- Two of these hold an electrical cabinet on the back of a robot's welded steel pedestal; 600 a year.
- Pedestal: a flat, upright skin, 4 mm thick, painted after welding.
- Cabinet: 520 x 300 x 120 mm, about 12 kg, with a 2 mm steel back. Each bar serves one row of two 6.6 mm holes, 460 mm apart and centred on the bar. The rows are 230 mm apart in height.
- Nuts and screw tips stand up to 3 mm out behind the cabinet's back and must not touch the skin.
- The cabinet must come off from the front, without access to the inside of the pedestal.
- The pedestal shakes lightly as the robot starts and stops.

The 4 mm skin is thin for a thread that is used again and again, and nobody can reach a nut behind it. A bar welded to the skin brings its own thread.

Flat bar of 30 x 10 in S235 does this with little work: saw to 490 mm, then drill and tap two M6 holes right through, 460 apart. The ends stand 15 mm beyond the holes, the same as half the width. Ten millimetres of thickness gives M6 ample thread. It also holds the cabinet 10 mm off the skin, so the 3 mm screw tips stay 7 clear.

S235 welds to the pedestal and is painted with it, with the threads masked. Each screw carries about 30 N of the cabinet's weight, so strength decides nothing here.

The model, in CadQuery:

```python
"""Cabinet bar."""

import cadquery as cq

BAR_W = 30
BAR_T = 10
CABINET_SCREW_X = (-230, 230)

result = (
    cq.Workplane("XY")
    .rect(CABINET_SCREW_X[1] - CABINET_SCREW_X[0] + BAR_W, BAR_W)
    .extrude(BAR_T)
    .faces(">Z")
    .workplane(origin=(0, 0, BAR_T))
    .pushPoints([(x, 0) for x in CABINET_SCREW_X])
    .hole(6)
)
```
